- Carries a sensor magnet on the end of a motor shaft, in front of an angle-sensor chip.
- Datum: the magnet's outer face, z = 0, with the shaft on the +z side.
- Magnet: 6 mm diameter, 2.5 mm long, magnetised across its diameter; it must run true to the shaft.
- Shaft stub: 6 mm, ends at z = 3, with a flat 0.5 mm deep from z = 3 to 8.5.
- The sensor chip is 1.5 mm away, at z = -1.5.
- Fixed neighbours: a plastic plate with an 18 mm bore from z = 7.7, and the motor's end face at z = 9.5, with a 20 mm hole round the shaft.
- Turns at 3,000 r/min; carries no torque but its own inertia; must come off for service.
- 5,000 a year.

A steel hub would draw the magnet's field away from the sensor, so this one is brass, turned and reamed from bar.

One bore of 6.03 mm runs right through and takes both the magnet and the shaft. The magnet is then centred by the same surface as the stub, with no second seat to align. It is glued in flush with the end, and 0.5 mm remains between it and the shaft.

The hub is 9 mm long, which stops 0.5 mm short of the motor's end face. Its 15 mm outside leaves 1.5 mm all round in the plate's bore and gives about 4.5 mm of wall for an M3 set screw. An M3 x 4 on the flat then ends 1 mm below the surface, so nothing sticks out as it turns. The screw sits at z = 6, near the middle of the flat.

The model, in build123d:

```python
"""Encoder hub."""

from math import hypot
from build123d import *

SLIP = 0.03
EDGE = 0.3
STUB_D = 6
HUB_D = 15
HUB_L = 9
HUB_SCREW_Z = 6


def chamfered(outline):
    """(diameter, z) points of an outline whose corners may name a chamfer as a third number."""
    points = []
    for k, (d, z, *size) in enumerate(outline):
        if not size:
            points.append((d, z))
            continue
        for d2, z2, *_ in (outline[k - 1], outline[k + 1]):
            share = size[0] / hypot((d2 - d) / 2, z2 - z)
            points.append((d + (d2 - d) * share, z + (z2 - z) * share))
    return points


def half_section(outside, inside=()):
    """The sketch to revolve about z. Both outlines run with rising z; without an inside the piece is solid."""
    inside = list(inside) or [(0, outside[0][1]), (0, outside[-1][1])]
    loop = [*outside, *inside[::-1]]
    points = chamfered([loop[-1][:2], *loop, loop[0][:2]])[1:-1]
    return Plane.XZ * Face(Wire.make_polygon([(d / 2, z) for d, z in points]))


HUB_BORE = STUB_D + SLIP

with BuildPart() as hub:
    revolve(half_section([(HUB_D, 0, EDGE), (HUB_D, HUB_L, EDGE)], [(HUB_BORE, 0, EDGE), (HUB_BORE, HUB_L, EDGE)]), Axis.Z)
    with BuildSketch(Plane.YZ), Locations((0, HUB_SCREW_Z)):  # M3
        Circle(3 / 2)
    extrude(amount=HUB_D, mode=Mode.SUBTRACT)

result = hub.part
```
